A drone's rotor arm folds 133° sideways on this bracket, which stays on the frame. Datum: centre of the face where the open arm butts; z out along the arm, x toward the pivot, y along the pivot.

Behind, at z = −26, is the frame's flat pad, 84 x 86 mm and 9 mm thick, turned up to 16° about z, with a 36 mm lead hole on the axis. The bracket may overhang it.

The arm's end is 58 mm across. Its lugs, 9 mm in radius, span y ±26 round an 8 mm pivot at x 36, z 0, with a 1.6 mm spacer outside each. The pivot clamps over y ±39. A latch link pulls along z from a 10 x 23 mm pin at x −40, z −12. The link is 8 mm wide and swings 14° when released. A lead collar, 41 mm across and 5 mm deep, sits in the butting face.

Rotor thrust bends the joint by 191 N m in the y–z plane; the latch pulls up to 1,200 N. Spray wets everything. Yearly need: 80,000.

Thrust bends this joint on every flight, so I want sound metal in the ears. I forge 6061-T6, then mill only the back, stop face, collar seat, screw seats, ear flanks and latch slot. Both pin holes are reamed, and the part is anodised.

The ears, the central boss and the latch block rise from the flange with 3 mm radii. In sharp corners the metal would fold over itself, and the ears could crack at their roots. For the ears' sake the cutter that mills their flanks has 1 mm corners too. Where the latch block runs into the boss, the corners are still sharp, and need the same 3 mm before the die is cut.

The screw heads stand only 1.2 mm from the boss, where its radius is still 0.4 mm high. So each head has an 11 mm spot-face, cut 0.2 mm into the flange. The spot-faces take the feet of the radii, and leave 0.7 mm of them beside the boss and 1.1 mm beside the ears.

One ear pulls while the far rim of the stop face presses, about 55 mm away: 191 / 0.055 = 3.5 kN. Each ear is 11.35 mm thick, from y 27.65 to 39. It keeps about 11 mm of metal beside the pivot hole, which gives 28 MPa. The inner flanks leave 0.05 mm beyond each spacer.

Four M6 screws hold an 11 mm flange. They stand at y ±29.5, close to the ears, because the screw beside the pulling ear takes most of the load. Under the latch the flange thins to 7 mm, so that the pin can be pushed in from the side.

The latch block has a 10 mm slot, long enough for the link's swing. The central bore tapers from the collar seat to about 36 mm at the pad's hole.

The part in CadQuery (millimetres):

```python
"""Hinge fork."""

import math
import cadquery as cq

BOTH = (1, -1)
CLEAR = {3: 3.4, 4: 4.5, 5: 5.5, 6: 6.6}
FORK_L = 26
PIVOT_X, PIVOT_D, PIVOT_L, KNUCKLE_R, KNUCKLE_Y, SPACER_T = 36, 8, 78, 9, 26, 1.6
FORK_FLANGE, FORK_TAIL, HINGE_OD, HINGE_BORE = 11, 7, 58, 39  # the flange is thinner under the latch, where the pin goes in
FORK_SCREWS = [(x, y) for x in (-19, 19) for y in (-29.5, 29.5)]  # close to the ears: the screw beside the pulling ear takes most of the arm's moment
LINER_SEAT = 41
LINER_L = 5
LATCH_X = -40
LATCH_Z = -12
LATCH_PIN_D = 10
SLOT_W = 10
SLOT_MILL = 8
STOCK = 1  # on the machined faces of forgings
DRAFT = 3
ROOT_COVE, FLANK_COVE = 3, 1  # inside radii: at the forging's roots, and where the flank cutter ends on the ears
SPOT_D, SPOT_DEEP = 11, 0.2  # seats of the screws' heads, cut into the flange

FORK_GAP = KNUCKLE_Y + SPACER_T + 0.05
FORK_FLANKS = [(PIVOT_X + 4, s * y) for s in BOTH for y in (FORK_GAP - 5, PIVOT_L / 2 + 5)]
SLOT_PASSES = [s * (SLOT_W - SLOT_MILL) / 2 for s in BOTH]
FORK_BLOCK_TOP = LATCH_Z + 9
TOP = KNUCKLE_R + 1


def mirrored(half):
    """Completes an outline that is symmetric about its x axis."""
    return half + [(x, -y) for x, y in half[::-1]]


def fork_blank():
    back, flange, tail, r = -FORK_L - STOCK, FORK_FLANGE - FORK_L, FORK_TAIL - FORK_L, HINGE_OD / 2

    # the flange starts oversize, so that the radii have room; its outline is cut at the end
    blank = (
        cq.Workplane("XZ", origin=(0, 70, 0))
        .polyline([(-70, back), (-70, tail), (-34.5, tail), (-30.5, flange), (70, flange), (70, back)])
        .close()
        .extrude(140)
        .edges(cq.selectors.NearestToPointSelector((-34.5, 0, tail)))
        .fillet(5)
        .edges(cq.selectors.NearestToPointSelector((-30.5, 0, flange)))
        .fillet(2)
    )

    crown = (
        cq.Workplane("XZ", origin=(PIVOT_X, 50, 0))
        .polyline([(-13, back), (-8.5, KNUCKLE_R), (8.5, KNUCKLE_R), (13, back)])
        .close()
        .extrude(100)
        .faces(">Z")
        .edges("|Y")
        .fillet(8)
    )
    for s in BOTH:
        ear = (
            cq.Workplane("XY", origin=(PIVOT_X, s * 33.5, back))
            .placeSketch(cq.Sketch().rect(22, 17).vertices().fillet(3))
            .extrude(TOP - back, taper=DRAFT)
            .intersect(crown)
        )
        blank = blank.union(ear)

    block = (
        cq.Workplane("XY", origin=(LATCH_X + 6, 0, back))
        .placeSketch(cq.Sketch().rect(36, 25).vertices().fillet(4))
        .extrude(FORK_BLOCK_TOP - back, taper=DRAFT)
    )
    blank = (
        blank.union(block)
        .edges()
        .filter(lambda e: all(tail - 0.01 < p.z < flange + 0.01 and abs(p.y) < 60 for p in (e.startPoint(), e.endPoint())))
        .fillet(ROOT_COVE)
    )

    boss = (
        cq.Workplane("XZ")
        .polyline([(0, back), (r + 3, back), (r + 3, flange - 0.05), (r - 0.1, flange - 0.05), (r - 1, STOCK), (0, STOCK)])
        .close()
        .revolve(360, (0, 0, 0), (0, 1, 0))
        .edges("%CIRCLE")
        .edges(cq.selectors.RadiusNthSelector(1))
        .fillet(ROOT_COVE)
    )

    points = mirrored([(-53, -14), (-24, -39), (20, -39), (24, -42.5), (48, -42.5)])
    trim = (
        cq.Workplane("XY", origin=(0, 0, back))
        .placeSketch(cq.Sketch().polygon(points + points[:1]).vertices().fillet(4))
        .extrude(TOP - back, taper=DRAFT)
    )

    depth = STOCK - back
    bore = cq.Solid.makeCone(
        HINGE_BORE / 2,
        HINGE_BORE / 2 - depth * math.tan(math.radians(DRAFT)),
        depth,
        cq.Vector(0, 0, STOCK),
        cq.Vector(0, 0, -1),
    )
    return blank.union(boss).intersect(trim).cut(cq.Workplane(obj=bore))


fork = fork_blank()

# turned and faced surfaces
fork = fork.cut(cq.Workplane("XY", origin=(0, 0, -FORK_L - 5)).rect(140, 140).extrude(5))
fork = fork.cut(cq.Workplane("XY").circle(HINGE_OD / 2).extrude(TOP))
fork = fork.cut(cq.Workplane("XY").circle(LINER_SEAT / 2).extrude(-LINER_L - 0.5))

# flanks of the ears
flanks = (
    cq.Workplane("XY", origin=(0, 0, -11))
    .pushPoints(FORK_FLANKS)
    .slot2D(28 + 10, 10)
    .extrude(TOP + 11)
    .faces("<Z")
    .edges()
    .fillet(FLANK_COVE)
)
fork = fork.cut(flanks)

# slot of the latch
for y in SLOT_PASSES:
    fork = fork.cut(
        cq.Workplane("XY", origin=(LATCH_X + 0.4, y, LATCH_Z - 7))
        .slot2D(7.2 + SLOT_MILL, SLOT_MILL)
        .extrude(TOP - LATCH_Z + 7)
    )

# screws, with seats for their heads
seat = FORK_FLANGE - FORK_L - SPOT_DEEP
fork = fork.cut(cq.Workplane("XY", origin=(0, 0, seat)).pushPoints(FORK_SCREWS).circle(SPOT_D / 2).extrude(TOP - seat))
fork = fork.cut(cq.Workplane("XY", origin=(0, 0, -FORK_L)).pushPoints(FORK_SCREWS).circle(CLEAR[6] / 2).extrude(FORK_FLANGE + 1))

# pivot and latch pin
fork = fork.cut(cq.Workplane("XZ", origin=(PIVOT_X, PIVOT_L / 2, 0)).circle(PIVOT_D / 2).extrude(PIVOT_L + 2))
fork = fork.cut(cq.Workplane("XZ", origin=(LATCH_X, 14, LATCH_Z)).circle(LATCH_PIN_D / 2).extrude(28))

result = fork
```
